The last pinion shaft in a valve actuator takes torque from a gear wheel and drives the toothed sector on the output. Heights are in mm from the top of the lower bush's flange.

- Lower bush: 10 bore, 7 long, below 0. The flange carries the shaft.
- Gear wheel: from 0 to 8, coaxial. It must turn with the shaft; its bore will be cut to suit yours.
- Sector: module 1.5, 30 teeth to the full circle, profile shift -0.4, 20° pressure angle, from 9.0 to 20.7. Its axis is 30.75 mm away.
- Upper bush: 10 bore, from 21.4 to 25.4, flange downward.

The sector needs 50 N m under motor power and up to 73 N m by hand. Count on 90 per cent efficiency in the mesh. The drive runs in grease, at a few turns a minute, for 8,000 open-and-shut cycles. We need 5,000 a year.

By hand the sector's teeth see 73 N m / 22.5 mm = 3.2 kN, and the shaft carries 73 x 11/30 / 0.9 = 30 N m. At the motor's 50 N m I estimate about 1,900 MPa of contact stress, still to be tested. That calls for hard flanks on a tough core, hence case-hardened 16MnCr5.

The centre distance leaves 11 teeth for the pinion. A profile shift of +0.4 keeps so few teeth from being undercut, and it balances the sector's -0.4.

The teeth are hobbed along the whole middle of the shaft. Over the lowest 8 mm their tips are turned down from 20.7 to 18 mm, and they serve as splines for the gear wheel. No key or pin is needed, and the full teeth above form the wheel's shoulder.

The full teeth are 13.2 mm long and overlap the sector at both ends. The journals are 9.96 mm across, well below the 13.95 mm tooth root, so the hob runs out freely.

CAD program (CadQuery, mm):

```python
"""Second pinion. Heights here start at the actuator's mounting face; the top of the lower bush's flange is at 25.6."""

from math import acos, cos, degrees, pi, radians, sin, tan
import cadquery as cq

PLAY = 0.04
LAST_MESH = (1.5, 11, 30)
SHIFT = 0.4
THINNING = 0.06
SHAFT_EDGE = 0.3
SECOND_Z = (25.6, 33.6, 46.8)
SECOND_BUSH = (10, 7, 18)
SHORT_BUSH = (10, 4, 18)
DECK_Z = 48
DECK_T = 3


def polar(r, angle):
    return r * cos(radians(angle)), r * sin(radians(angle))


DECK_TOP = DECK_Z + DECK_T


def gear(module, teeth, shift=0, turn=0, addendum=1):
    """Involute outline, 20 degrees, with a tooth toward turn."""
    pitch, base = module * teeth / 2, module * teeth / 2 * cos(radians(20))
    root, tip = pitch + module * (shift - 1.25), pitch + module * (shift + addendum)
    involute = lambda r: tan(acos(base / r)) - acos(base / r)
    half = lambda r: degrees((pi / 2 + 2 * shift * tan(radians(20)) - THINNING) / teeth + involute(pitch) - involute(r))
    low = max(base, root + 0.28 * module)
    radii = [low + (tip - low) * f for f in (0, 0.12, 0.35, 0.65, 1)]
    outline = cq.Workplane("XY").moveTo(*polar(low, turn - half(low)))
    for k in range(teeth):
        a, step = turn + 360 * k / teeth, 360 / teeth
        rise, fall = [polar(r, a - half(r)) for r in radii], [polar(r, a + half(r)) for r in radii[::-1]]
        outline = (
            outline.spline(rise[1:], includeCurrent=True)
            .threePointArc(polar(tip, a), fall[0])
            .spline(fall[1:], includeCurrent=True)
            .threePointArc(polar(root, a + step / 2), polar(low, a + step - half(low)))
        )
    return outline.close()


def tip_d(module, teeth, shift=0):
    return module * (teeth + 2 + 2 * shift)


def spline(mesh):
    """Minor and major diameter where a pinion's teeth are turned down to carry the wheel before it."""
    return mesh[0] * (mesh[1] - 0.5), mesh[0] * (mesh[1] + 1)


def steps(low, *rises):
    """A stepped shaft as (diameter, from, to), from its lower end and the diameter and top of each step."""
    return [(d, z0, z1) for z0, (d, z1) in zip([low, *[z for _, z in rises]], rises)]


SECOND_SHAFT = steps(SECOND_Z[0] - 6.7, (SECOND_BUSH[0] - PLAY, SECOND_Z[0]), (spline(LAST_MESH)[1], SECOND_Z[1]),
                     (tip_d(*LAST_MESH[:2], SHIFT), SECOND_Z[2]), (SHORT_BUSH[0] - PLAY, DECK_TOP - 0.4))
teeth_z = SECOND_Z[::2]
teeth_h = teeth_z[1] - teeth_z[0]

pinion = cq.Workplane("XY")
for d, z0, z1 in SECOND_SHAFT:
    pinion = pinion.union(cq.Workplane("XY", origin=(0, 0, z0)).circle(d / 2).extrude(z1 - z0))
pinion = pinion.faces("<Z or >Z").edges().chamfer(SHAFT_EDGE)

gaps = (
    cq.Workplane("XY")
    .rect(40, 40)
    .extrude(teeth_h)
    .cut(gear(*LAST_MESH[:2], SHIFT, addendum=1.05).extrude(teeth_h))
    .translate((0, 0, teeth_z[0]))
)

result = pinion.cut(gaps)
```
